People carry a loaded wafer box, door up, by a handle on each side. Design the right one, 200,000 a year, for 75 N along y either way.

Origin on the wafers' axis at the handle's mid height, y towards the door. The shell's side runs through (145.6, -103), (162.7, -86), (163.9, 40), (172.6, 49) and (174.9, 150). Two loops on it, centred at z ±62.5, run from y 78 to 108 and have openings 20.4 high by 3.6 wide, from x 174.3 to 177.9. Two pockets, open to the rear, end blind at y -81.5; they span x 146.7 to 159.8 and are 4 mm high at z ±75.1. Conveyor guides stand at x 200. The handle is pushed on from the rear by hand, must come off for washing, and may not trap water.

A push from the rear suits a C-shaped polycarbonate moulding: two plates along the shell, joined at the front by the grip. It is open towards the shell, so the core draws out that way and water runs off.

At the front, two tongues 20 mm wide enter the loops. Two slits in each free a prong at either side, 5 mm wide and 24 mm long, with a 0.8 mm barb that springs out behind the loop. Passing it strains the prong by 1.5 × 5 × 0.8 / 24² = 1 %, which polycarbonate takes. Pulled to the front, the handle's front wall bears on the loops; pulled to the rear, four barbs share 75 N, about 19 N each. At the back a tab on each plate sits in a pocket and keeps the plates against the shell. The gap between tab and plate, about 3.6 mm wide for the shell's wall, is an undercut to the core's draw, so the mould needs two slides, one for each plate, that move outward along z.

The grip is a channel 22 mm wide, with a 95 mm opening behind it. I stop the outside at x 195 to clear the guides. That leaves about 13 mm for fingers, which is tight in gloves and should be tried.

The model, in CadQuery:

```python
"""Right handle. A C of two plates and a grip, open towards the rear. The origin lies at its mid height."""

import math
import cadquery as cq

DRAFT = 0.6
PLAY = 0.2
REAR_Y = -166
PLAN = [  # x, y, corner radius, from the shell's rear to the frame
    (112, REAR_Y, 10), (139.3, -118.7, 200), (145.6, -103, 5), (162.7, -86, 6.5), (163.9, 40, 6), (172.6, 49, 6.5),
    (174.9, 150, 0)]
BARB = 0.8
HANDLE_H = 154.6
HANDLE_T = 4.4
HANDLE_X = (141.6, 173.6, 192.6, 195)  # plates' tips, inside, parting, outside
HANDLE_Y = (-115, -100, -75, 55, 77)  # plates' tips, their knees, lips, grip, front
HANDLE_R, HANDLE_LIP = 23, 9.5
GRIP_X, GRIP_H, GRIP_R = 186.7, 95.3, 8
TONGUE_X, TONGUE_T, TONGUE_W, TONGUE_Z = 174.5, 3.2, 20, (-62.5, 62.5)
LOOP_Y = (78, 108)
PRONG_W = 5
PRONG_L = 24
ANCHOR_X, ANCHOR_Y = (147, 159.5), -82  # a tab on each plate enters a blind pocket in the shell


def beside(x):
    """Places a flat outline in y and z."""
    return cq.Plane.named("YZ", (x, 0, 0)).location


def span(u0, u1, v0, v1):
    """A rectangle by its limits."""
    return cq.Wire.makePolygon([(u0, v0), (u1, v0), (u1, v1), (u0, v1)], close=True)


def outline(corners):
    """A closed outline through corners, each with its radius."""
    face = cq.Face.makeFromWires(cq.Wire.makePolygon([(u, v) for u, v, _ in corners], close=True))
    for u, v, radius in corners:
        if radius:
            corner = min(face.Vertices(), key=lambda p: abs(p.X - u) + abs(p.Y - v))
            face = face.fillet2D(radius, [corner])
    return face.outerWire()


def drafted(wire, x, reach):
    """A prism from x along the x axis, narrowing by the draft."""
    end = wire.offset2D(-abs(reach) * math.tan(math.radians(DRAFT)), "intersection")[0]
    return cq.Workplane(obj=cq.Solid.makeLoft([wire.moved(beside(x)), end.moved(beside(x + reach))], True))


(tip, inside, parting, outside), (rear, knee, lips, grip, front), half = HANDLE_X, HANDLE_Y, HANDLE_H / 2

# Plates and grip wall
bore = half - HANDLE_T
band = outline([
    (rear - 5, -half, 0), (grip + HANDLE_T, -half, HANDLE_R + HANDLE_T),
    (grip + HANDLE_T, half, HANDLE_R + HANDLE_T), (rear - 5, half, 0),
    (rear - 5, bore, 0), (grip, bore, HANDLE_R), (grip, -bore, HANDLE_R), (rear - 5, -bore, 0)])

# Their plan, clear of the shell
shell = (
    cq.Workplane(obj=outline([(0, REAR_Y, 0), *PLAN, (0, PLAN[-1][1], 0)]))
    .toPending()
    .offset2D(0.4, "intersection")
    .extrude(HANDLE_H)
)
anchor = (
    cq.Workplane("XY")
    .polyline([(ANCHOR_X[0] - 0.4, -104), (ANCHOR_X[1], -104), (ANCHOR_X[1], ANCHOR_Y), (ANCHOR_X[0], ANCHOR_Y - 0.2)])
    .close()
    .extrude(HANDLE_H)
)
notch = cq.Workplane("XY").moveTo(ANCHOR_X[1] + 1.8, ANCHOR_Y - 7.5).circle(2).extrude(HANDLE_H)
plan = (
    cq.Workplane(obj=outline([
        (tip, rear + 0.3, 0), (tip + 13.5, rear, 7), (parting, knee, 0), (parting, front, 0),
        (inside, front, 0), (inside, grip - HANDLE_R, 0), (tip, grip - HANDLE_R, 0)]))
    .toPending()
    .extrude(HANDLE_H)
    .cut(shell)
    .union(anchor)
    .cut(notch)
    .translate((0, 0, -half))
)
handle = drafted(band, parting, tip - parting).intersect(plan)
handle = (
    handle.faces()
    .filter(lambda face: face.Center().y < knee and face.normalAt().y < -0.5)
    .edges()
    .filter(lambda edge: abs(edge.tangentAt(0.5).z) < 0.5)
    .fillet(1.5)
)

# Outer cheek
web = outline([
    (lips, -half - HANDLE_LIP, 8), (front, -half - HANDLE_LIP, 8), (front, half, 0), (lips, half, 0),
    (lips, bore - HANDLE_LIP, 8), (grip, bore - HANDLE_LIP, HANDLE_R), (grip, -bore, HANDLE_R), (lips, -bore, 0)])
cheek = (
    cq.Workplane("YZ", origin=(parting, 0, 0))
    .newObject([web.moved(beside(parting))])
    .toPending()
    .extrude(outside - parting)
    .faces(">X")
    .edges()
    .fillet(2)
)
handle = handle.union(drafted(web, parting, -2.1)).union(cheek)

# Front wall
wall = [
    span(front - 3.5 + 1.2 * lean, front + lean, lean / 4 - half, half - lean / 4).moved(beside(x))
    for x, lean in ((parting, 0), (inside, 1))]
handle = handle.union(cq.Workplane(obj=cq.Solid.makeLoft(wall, True)))

# Ribs above and below the grip's opening
for way in (1, -1):
    z = way * (GRIP_H / 2 + 1.5)
    handle = handle.union(drafted(span(grip + 2, front - 2, z - 1.4, z + 1.4), parting - 1, inside - parting + 1))

opening = (
    cq.Workplane("XY")
    .box(50, front - grip + 4, GRIP_H)
    .edges("|Y")
    .fillet(GRIP_R)
    .translate((GRIP_X - 25, (grip + front) / 2, 0))
)
handle = handle.cut(opening)

# Tongues
catch, edge = LOOP_Y[1] + PLAY / 2, TONGUE_W / 2
barb, root, nose, slit = edge + PLAY + BARB, catch - PRONG_L, catch + 6, edge - PRONG_W
prong = [(front, edge), (catch, edge), (catch, barb), (catch + 1, barb), (nose, edge - 1), (nose, slit), (root, slit), (root, slit - 2), (nose, slit - 2)]
tongue = [*[(y, -z) for y, z in prong], *reversed(prong)]
for middle in TONGUE_Z:
    wire = cq.Wire.makePolygon([(y, z + middle) for y, z in tongue], close=True)
    handle = handle.union(drafted(wire, TONGUE_X, TONGUE_T))

result = handle
```
